End panel of a sideboard's closed case. It carries half the case and one door, and hangs on two uprights outside it.

Datum: case front, mid-height, inner face (mm).
- Outside height 394; finished depth 410, including a 2 mm lipping front and rear.
- Top and bottom are 22 thick. No board edge may show at the corners. Their 8 mm dowels stand 10 out, level, at depths 48, 144, 240 and 336, 183 above and below the datum.
- Back: 18 thick, front face at 385, edge reaching 7.5 beyond the inner face.
- Uprights, bored at depths 48 and 394: 4 mm screws, 45 long in front and 35 at the rear, at heights 0 and ±80; 8 mm dowels, 10 into this panel, at ±40.
- Two hinge plates, 1.5 thick: 3.5 × 20 screws at depth 65, heights ±66.5 and ±98.5.
- Load: 940 N down, with a child on a drawer.
- Heated rooms; 600 a year.

The panel is 410 mm deep and fixed to uprights at both edges, so it must not swell across its depth. That calls for oak-veneered plywood, 22 mm to match the top and bottom. Both ends are mitred, which leaves 394 mm outside and 350 inside and hides the board edges. The board is cut 406 mm deep to leave room for the lippings.

An 8 mm groove, 18.4 wide, takes the back with 0.4 mm of play and leaves 14 mm of board. The rear upright lies behind this groove, so its screws are countersunk in the groove's floor, where the back will cover them. The screws have play in their 4.5 mm holes, so the four dowels are counted on alone for the 940 N, or 235 N each. A child on an open drawer loads the front pair most. Even with all 940 N there, each dowel presses on the plywood with 470 / (8 × 10) = 5.9 N/mm², and plywood bears over 20.

The dowel bores are 10.5 deep, 0.5 more than the dowels need, for glue. The hinge pilots stop 3 mm short of the outer face. The panel saw cuts the mitres, the router cuts the groove and inner holes, and a jig guides the outside bores.

The model, in OpenSCAD:

```openscad
// Case end, lying with its inner face up at z = 0; x is the height from the middle, y the depth from the case front.

$fn = 96;
eps = 0.01;

LIP = 2;                                      // thickness of the lippings
CASE_D = 410;
CASE_H = 394;
CASE_T = 22;
BOARD = 18;
INNER_H = CASE_H - 2 * CASE_T;
STOP_Y = 28;
BACK_Y = 385;
BACK_T = BOARD;                               // a full board, whose weight offsets the open drawers
BACK_GROOVE = 8;
GROOVE_PLAY = 0.4;
FRAME_D = 378;
FRAME_Y = CASE_D - FRAME_D / 2;
// screws and dowels from the case into each upright
FIX_EDGE = 16;
FIX_ZS = [-80, 0, 80];
SEAT_ZS = [-40, 40];
DOWEL_D = 8;
GLUE_ROOM = 0.5;
IN_MITRE = 10;
MITRE_INSET = 8;
CASE_DOWEL_YS = [48, 144, 240, 336];
MEDIUM_SCREW = [3.5, 20];
LONG_SCREW = [4, 45];
PILOT = [[3.5, 2.5], [4, 2.8]];
CLEARANCE = [[3.5, 4], [4, 4.5]];
TIP_ROOM = 0.5;
HINGE_PITCH = 165;
PLATE_Y = STOP_Y + 37;
PLATE_SCREW_PITCH = 32;
STEEL = 1.5;
BOTH = [-1, 1];

// Depth of the pilot hole for a screw that first passes through so much of another piece.
function pilot_depth(screw, through) = screw[1] - through + TIP_ROOM;

function frame_points(zs, k) = [for (z = zs) [z, FRAME_Y + k * (FRAME_D / 2 - FIX_EDGE)]];

PLATE_PILOTS = [for (h = BOTH, k = BOTH) [(h * HINGE_PITCH + k * PLATE_SCREW_PITCH) / 2, PLATE_Y]];
MITRE_DOWELS = [for (e = BOTH, y = CASE_DOWEL_YS) [e * (INNER_H / 2 + MITRE_INSET), y]];

length = CASE_H;
screw_d = LONG_SCREW[0];

// Hole down from z = 0
module hole(d, depth) {
    translate([0, 0, -depth])
        cylinder(d = d, h = depth + eps);
}

// Through hole with a 90 degree countersink at z = 0
module csk_hole(d, csk_d) {
    hole(d, CASE_T + eps);
    translate([0, 0, -csk_d / 2])
        cylinder(r1 = 0, r2 = csk_d / 2 + eps, h = csk_d / 2 + eps);
}

// Board with mitred ends
module board() {
    translate([0, CASE_D - LIP, 0])
        rotate([90, 0, 0])
            linear_extrude(CASE_D - 2 * LIP)
                polygon([
                    [-length / 2, -CASE_T], [length / 2, -CASE_T],
                    [INNER_H / 2, 0], [-INNER_H / 2, 0]
                ]);
}

difference() {
    board();

    // Groove for the back
    translate([-length / 2, BACK_Y, -BACK_GROOVE])
        cube([length, BACK_T + GROOVE_PLAY, BACK_GROOVE + eps]);

    // The rear screws are sunk in the floor of the back's groove.
    for (p = frame_points(FIX_ZS, -1))
        translate(p)
            csk_hole(lookup(screw_d, CLEARANCE), 2 * screw_d);
    for (p = frame_points(FIX_ZS, 1))
        translate([p[0], p[1], -BACK_GROOVE])
            csk_hole(lookup(screw_d, CLEARANCE), 2 * screw_d);

    // Dowel seats for the uprights, from below
    for (k = BOTH, p = frame_points(SEAT_ZS, k))
        translate([p[0], p[1], -CASE_T - eps])
            cylinder(d = DOWEL_D, h = IN_MITRE + GLUE_ROOM + eps);

    // Hinge plate pilots, and dowel holes in the mitres
    for (p = PLATE_PILOTS)
        translate(p)
            hole(lookup(MEDIUM_SCREW[0], PILOT), pilot_depth(MEDIUM_SCREW, STEEL));
    for (p = MITRE_DOWELS)
        translate(p)
            hole(DOWEL_D, MITRE_INSET + IN_MITRE + GLUE_ROOM);
}
```
